A granite measuring table rests on three height-adjustable supports, and this part spreads the load of one adjusting bolt over the rubber pad under the stone. The pad is 124 mm across and 15 thick and lies on the part's top face; from below, on the same axis, comes the head of an M20 hexagon bolt, 30 across flats and 12.5 high, which is turned under load to level the table and must not wander sideways. Each support carries up to 15 kN, standing still in a dry room, and 600 are needed a year.

The load arrives on a 30 mm bolt head and has to leave evenly over 124 mm of rubber, so this is a stiff round plate. I turn it from a slice of S235 bar to 128 mm across and 16 thick, and zinc it. The flat top is 126 across inside its 1 mm chamfer, so the whole pad is carried, at 15,000 / 12,080 = 1.2 MPa.

A recess in the underside, 36 mm across and 4 deep, centres the bolt. The head measures 34.6 over its corners, so it can turn in there but can't slip off.

That leaves 12 mm above the head. Taking the plate as 12 thick throughout, the bending stress averaged across a diameter is about 49 MPa, far below the 195 at which S235 yields in bar this thick.

The part in CadQuery (millimetres):

```python
"""Support dish."""

import cadquery as cq

ISOLATOR_D = 130
DISH_T = 16
DISH_SEAT = (36, 4)

(recess, seat), thick, r = DISH_SEAT, DISH_T, ISOLATOR_D / 2 - 1

result = (
    cq.Workplane("XY", origin=(0, 0, -thick))
    .circle(r)
    .extrude(thick)
    .faces("<Z or >Z")
    .edges()
    .chamfer(1)
    .cut(cq.Workplane("XY", origin=(0, 0, -thick)).circle(recess / 2).extrude(seat))  # the recess takes the bolt's head
)
```
